Inside a drilling head, aluminium chips would short a bare circuit board. It needs a cover that fitters can take off. Datum: the middle of the board's top.
- Board: 120 x 80 x 1.6 mm, on pillars 10 mm high that stand on a flat metal wall. The pillars have M3 threads 6 mm deep, on a rectangle of 108 x 68 mm, and the cover's screws also hold the board.
- Six leads of 4 mm leave straight up, each through a rubber grommet for a 6 mm hole in a 1.5 mm wall: at (50, 8), (-50, 0), (±37.5, 30) and (±20, 30).
- A signal lamp at (-16, -24) must be visible.
- Other leads pass 40 mm above the board.
- Ten are needed a year.

A lid on the board alone would leave its underside open to chips. So the hood is a box whose skirt passes the board's edge and ends 0.3 mm short of the metal wall. That gap lets the screws clamp the board and not the skirt.

Inside it measures 123 x 83 mm, 1.5 mm clear of the board all round. The walls are 1.5 mm, as the grommets require. Four 7 mm posts stand on the board's corners and pass M3 x 25 screws. With the roof 18.5 mm above the board, these reach 4.9 mm into the pillars, and the leads overhead stay 21 mm away.

The roof has six 6 mm holes over the plugs and a 3 mm sight hole over the lamp. Left open, the sight hole would let chips smaller than 3 mm through onto the board. So it is filled with clear epoxy, poured from inside against tape on the roof and left to harden before the hood is fitted. The lamp shines through it. Ten a year rules out a mould, so the hood is sintered from PA12, which also insulates.

The part in build123d (millimetres):

```python
"""Board hood."""

from build123d import *

BOARD_L = 120
BOARD_W = 80
BOARD_T = 1.6
BOARD_HOLES = (108, 68)
STANDOFF = 10
BOARD_PLUGS = {"bus": (50, 8), "valves": (-50, 0), "sensor 1": (-37.5, 30), "sensor 3": (-20, 30), "sensor 2": (20, 30), "sensor 4": (37.5, 30)}
BOARD_HOOD_H = 18.5
BOARD_HOOD_WALL = 1.5
BOARD_LAMP = (-16, -24)
GROMMET_HOLE = 6
CLEARANCE = {3: 3.4, 4: 4.5, 5: 5.5, 6: 6.6, 8: 9}
LOW, HIGH = (Align.CENTER, Align.CENTER, Align.MIN), (Align.CENTER, Align.CENTER, Align.MAX)
SIDES = {"+Z": (0, 0, 0), "-Z": (180, 0, 0), "+X": (0, 90, 0), "-X": (0, -90, 0), "+Y": (-90, 0, 0), "-Y": (90, 0, 0)}


def facing(side, points):
    """Places on a face that looks to that side."""
    return [Location(tuple(point), SIDES[side]) for point in points]


def level(points, z):
    return [(x, y, z) for x, y in points]


def drill(side, points, d, depth):
    with Locations(*facing(side, points)):
        Cylinder(d / 2, depth, align=HIGH, mode=Mode.SUBTRACT)


# z = 0 is the board's top; the skirt ends 0.3 short of the metal wall and keeps chips out.
wall, skirt = BOARD_HOOD_WALL, STANDOFF + BOARD_T - 0.3
with BuildPart() as hood:
    for inset, mode in ((0, Mode.ADD), (wall, Mode.SUBTRACT)):
        with BuildSketch(Plane.XY.offset(-skirt)):
            RectangleRounded(BOARD_L + 6 - 2 * inset, BOARD_W + 6 - 2 * inset, 3 - inset)
        extrude(amount=skirt + BOARD_HOOD_H - inset, mode=mode)
    with GridLocations(*BOARD_HOLES, 2, 2):
        Cylinder(3.5, BOARD_HOOD_H, align=LOW)
        Hole(CLEARANCE[3] / 2)
    drill("+Z", level(BOARD_PLUGS.values(), BOARD_HOOD_H), GROMMET_HOLE, wall)
    drill("+Z", [(*BOARD_LAMP, BOARD_HOOD_H)], 3, wall)  # sight hole for the board's lamp, filled with clear epoxy

result = hood.part
```
